This part is the casing of a small water pump that also drives a pool robot with its jet. Measure from the impeller's axis and from the joint with the housing above, which is 158 mm across with a spout to 91.5 mm in front and a tail to 84 mm behind. The impeller is 46 mm across, turns clockwise from above at 3,000 rpm, and its blades lie 14 to 20 mm below the joint. A separate floor closes the pump 20.7 mm down. Four 2.9 mm screws pass from floor to housing at 71.8 mm radius, about 45 degrees off the side-to-side line. A seal boss, 14.6 mm across, comes down on the axis. Four of the housing's own screws, 29.4 mm to either side, 69 mm in front and 64 mm behind, have their heads on 6.8 mm pads and reach 3.4 mm below the joint.

Send 60 l/min out of the front with about 2 N of thrust and at least 20 N mm about the axis. On the right, 10 mm below the joint, a vane's stub plugs in radially at 83.6 mm: 16 mm across, keyed, with one screw. Sun and chlorine; 30,000 a year.

Thrust sets the outlet. One litre a second through about 470 mm² leaves at 2.1 m/s and gives 2.1 N. The opening is 17 mm high with a 1.6 mm splitter, and sits 7 mm off centre. Skewing the nozzle by 3 degrees moves its line to 11.6 mm from the axis, so the jet turns the head with 24 N mm.

Round the impeller the volute opens steadily: 4 mm of gap at the tongue, then 10, 15 and 19 mm over the next three quarters. Its walls hang from a 2 mm roof and end at the separate floor, so the core draws straight down.

Four columns take the long screws, so that tightening them does not crush the thin outer wall. A 22 mm boss on the side holds the stub, with a rib as its key. Four 8 mm holes in the roof let trapped air out from round the volute. ASA stands the sun; slides form the outlet and the boss.

The model, in FreeCAD:

```python
"""Pump ring. The volute, the two-part outlet and the boss for the vane's stub.
The impeller's axis is z, and the joint with the housing lies at z = 158; the front is toward -y and the right toward +x."""

import math
import FreeCAD as App
import Part
from FreeCAD import Vector

DRAFT = 0.75
PILOT_D = 2.3
CLEAR_D = 3.3
BOSS_D = 6.2
RING_Z, RING_DRAFT, RING_WALL, RING_ROOF = 135, 2, 2, 2
OUTLET_X, OUTLET_Z, SPLITTER = (-8, 22), (139, 156), 1.6
JET_SKEW, NOZZLE_Y = 3, -58
RING_VENT_D, RING_VENTS = 8, [(60, 16), (60, -16)]  # the air round the volute leaves through the roof
RING_TAIL_Z = 151
VOLUTE = [(42, -20, 50), (42, 38, 38), (-33, 38, 33), (-33, -27, 27), (8, -27, 1)]
RING_NOTCHES = {-45: 8, -33: 5, 33: 5, 44: 8}  # angle: diameter
PUMP_FLOOR = 2.3
RIM_Z = 158
RIM_R = 79
SPOUT = [(25, -91.5, 2), (43, -60.5, 0)]
TAIL = [(36, 68, 0), (19.5, 82.5, 2), (0, 84.3, 90)]
RIM_SCREW_R = 71.8
BASE_SCREWS = [(29.4, -69), (29.4, 64)]
PUMP_SCREWS = (-45, 44)
SEAL_BOSS_D = 14.6
VANE_Z = 148
VANE_BOSS_D = 22
VANE_BOSS_X = 83.6

# Planes as their x, y and normal directions
X, Y, Z = Vector(1, 0, 0), Vector(0, 1, 0), Vector(0, 0, 1)
XY, XZ, YZ = (X, Y, Z), (X, Z, Vector(0, -1, 0)), (Y, Z, X)


def tan(degrees):
    return math.tan(math.radians(degrees))


def polar(r, degrees):
    return r * math.cos(math.radians(degrees)), r * math.sin(math.radians(degrees))


def point(plane, u, v, height):
    return plane[0] * u + plane[1] * v + plane[2] * height


def mirrored(half):
    """The whole outline from its right half."""
    return half + [(-u, v, r) for u, v, r in reversed(half) if u]


def box(u0, u1, v0, v1, r=0):
    return [(u0, v0, r), (u1, v0, r), (u1, v1, r), (u0, v1, r)]


def inset(outline, by):
    """The outline with every side moved inward."""
    corners = [Vector(u, v, 0) for u, v, _ in outline]
    turn = math.copysign(1, sum(corners[k - 1].cross(c).z for k, c in enumerate(corners)))
    moved = []
    for k, (_, _, r) in enumerate(outline):
        a = (corners[k] - corners[k - 1]).normalize()
        b = (corners[(k + 1) % len(corners)] - corners[k]).normalize()
        sine = turn * a.cross(b).z
        corner = corners[k] + (b - a) * (by / sine)
        moved.append((corner.x, corner.y, r and max(r - math.copysign(1, sine) * by, 0.3)))
    return moved


def sketch(outline, height=0, plane=XY):
    """The wire along an outline."""
    corners = [point(plane, u, v, height) for u, v, _ in outline]
    bends = []
    for k, (_, _, r) in enumerate(outline):
        at = corners[k]
        back = (corners[k - 1] - at).normalize()
        on = (corners[(k + 1) % len(corners)] - at).normalize()
        half = back.getAngle(on) / 2
        run = r / math.tan(half)
        middle = at + (back + on).normalize() * (r / math.sin(half) - r) if r else at
        bends.append((at + back * run, middle, at + on * run))
    edges = []
    for k, bend in enumerate(bends):
        edges.append(Part.LineSegment(bends[k - 1][2], bend[0]).toShape())
        if outline[k][2]:
            edges.append(Part.Arc(*bend).toShape())
    return Part.Wire(edges)


def lofted(levels, plane=XY):
    """A solid through (height, outline) pairs."""
    return Part.makeLoft([sketch(outline, height, plane) for height, outline in levels], True, True)


def prism(outline, start, end, draft=DRAFT, plane=XY):
    """An extrusion from start to end that narrows by its draft."""
    if not draft:
        return Part.Face(sketch(outline, start, plane)).extrude(plane[2] * (end - start))
    return lofted([(start, outline), (end, inset(outline, abs(end - start) * tan(draft)))], plane)


def peg(d, start, end, at=(0, 0), draft=DRAFT, plane=XY):
    """A round boss or core pin, d across at its start."""
    foot = point(plane, *at, start)
    direction = plane[2] * math.copysign(1, end - start)
    length = abs(end - start)
    if not draft:
        return Part.makeCylinder(d / 2, length, foot, direction)
    return Part.makeCone(d / 2, d / 2 - length * tan(draft), length, foot, direction)


def bore(d, start, end, at=(0, 0), lead=0.4, plane=XY):
    """A pilot hole or seat, with a lead-in chamfer at its start."""
    mouth = start + math.copysign(lead, end - start)
    return peg(d, mouth, end, at, 0, plane).fuse(peg(d + 2 * lead, start, mouth, at, 45, plane))


def both(shape, angle):
    """The shape turned to this angle, and to its mirror image on the left side."""
    return [shape.rotated(Vector(), Z, a) for a in (angle, 180 - angle)]


def each_side(places):
    return [(side * x, y) for x, y in places for side in (1, -1)]


def teardrop(less, start, end, draft):
    """The pump's outline: a circle with the spout in front."""
    # The circle's seam is turned to the front, where the spout covers it
    circle = peg(2 * (RIM_R - less), start, end, draft=draft).rotated(Vector(), Z, math.copysign(90, start - end))
    return circle.fuse(prism(inset(mirrored(SPOUT), less), start, end, draft)).removeSplitter()


def rim_places(angles):
    return each_side([polar(RIM_SCREW_R, a) for a in angles])


RING_INSIDE = (RIM_Z - RING_Z) * tan(RING_DRAFT) + RING_WALL
PUMP_FLOOR_Z = RING_Z + PUMP_FLOOR


def nozzle(x, y, r=0):
    """The corner at y on a wall of the skewed nozzle that meets the outlet's inner face at x."""
    return x + (y - SPOUT[0][1] - RING_INSIDE) * tan(JET_SKEW), y, r


ceiling, splitter = RIM_Z - RING_ROOF, sum(OUTLET_X) / 2
spout_y, axis = SPOUT[0][1], (0, VANE_Z)
passage = [nozzle(OUTLET_X[1], -95), nozzle(OUTLET_X[1], NOZZLE_Y, 30), *VOLUTE, nozzle(OUTLET_X[0], NOZZLE_Y, 30), nozzle(OUTLET_X[0], -95)]
left, right, inner_face = splitter - SPLITTER / 2, splitter + SPLITTER / 2, spout_y + RING_INSIDE
blade = [(left, inner_face, 0), (left, spout_y + 1.1, 0), nozzle(right, spout_y + 1.1), nozzle(right, NOZZLE_Y - 2), nozzle(left, NOZZLE_Y - 2)]
outlet = [(-y, box(nozzle(OUTLET_X[0] + 0.3, y)[0], OUTLET_X[1] - 0.5, *OUTLET_Z, 1)) for y in (spout_y - 1, inner_face + 1)]

ring = prism(mirrored(TAIL), RIM_Z, RING_TAIL_Z, RING_DRAFT).cut(prism(inset(mirrored(TAIL), RING_WALL), RING_TAIL_Z, RIM_Z, 0.6))
ring = ring.fuse(teardrop(0, RIM_Z, RING_Z, RING_DRAFT))
vane_boss = peg(VANE_BOSS_D, RIM_R - 3, VANE_BOSS_X, axis, DRAFT, YZ)
ring = ring.fuse(vane_boss.common(Part.makeBox(200, 40, RIM_Z - RING_Z, Vector(-100, -20, RING_Z)))).removeSplitter()
ring = ring.cut(teardrop(RING_INSIDE, RING_Z, ceiling, 0.6))

volute = prism(inset(passage, -1.7), PUMP_FLOOR_Z, ceiling + 1, -0.6).cut(prism(passage, PUMP_FLOOR_Z, ceiling + 1, 0.6))
ring = ring.fuse(volute.common(teardrop(RING_INSIDE - 1, RING_Z, RIM_Z, 0))).removeSplitter()
ring = ring.fuse([peg(BOSS_D + 0.2, PUMP_FLOOR_Z, ceiling + 1, at, -0.6) for at in rim_places(PUMP_SCREWS)])
rib = prism(box(RIM_SCREW_R, RIM_R - 1.6, -2.4, 2.4), PUMP_FLOOR_Z, ceiling + 1, -0.6)
ring = ring.fuse([r for a in PUMP_SCREWS for r in both(rib, a)]).removeSplitter()
ring = ring.cut(lofted(outlet, XZ))
ring = ring.fuse(prism(blade, PUMP_FLOOR_Z, ceiling + 1, -0.6)).removeSplitter()

ring = ring.cut([peg(SEAL_BOSS_D + 0.3, RIM_Z, ceiling, draft=0)] + [peg(7.2, RIM_Z, ceiling, at, 0) for at in each_side(BASE_SCREWS)])
ring = ring.cut([peg(RING_VENT_D, RIM_Z, ceiling, at, 0) for at in each_side(RING_VENTS)])
ring = ring.cut([peg(CLEAR_D + 0.4, RIM_Z, PUMP_FLOOR_Z, at, 0.55) for at in rim_places(PUMP_SCREWS)])
for a, d in RING_NOTCHES.items():
    ring = ring.cut(both(peg(d, RIM_R - RING_INSIDE - 0.1, RIM_R + 1, (0, RING_Z), 0, YZ), a))

# Keyed seat of the stub
seat = peg(16, VANE_BOSS_X, RIM_R - 0.5, axis, DRAFT, YZ).cut([
    peg(BOSS_D, VANE_BOSS_X, 70, axis, -DRAFT, YZ),
    prism(box(-1, 1, VANE_Z - 10, VANE_Z), VANE_BOSS_X, 70, -DRAFT, YZ),
])
ring = ring.cut(seat)
ring = ring.cut(bore(PILOT_D, VANE_BOSS_X, RIM_R - RING_INSIDE - 1, axis, plane=YZ))

result = ring.removeSplitter()
Part.show(result)
```
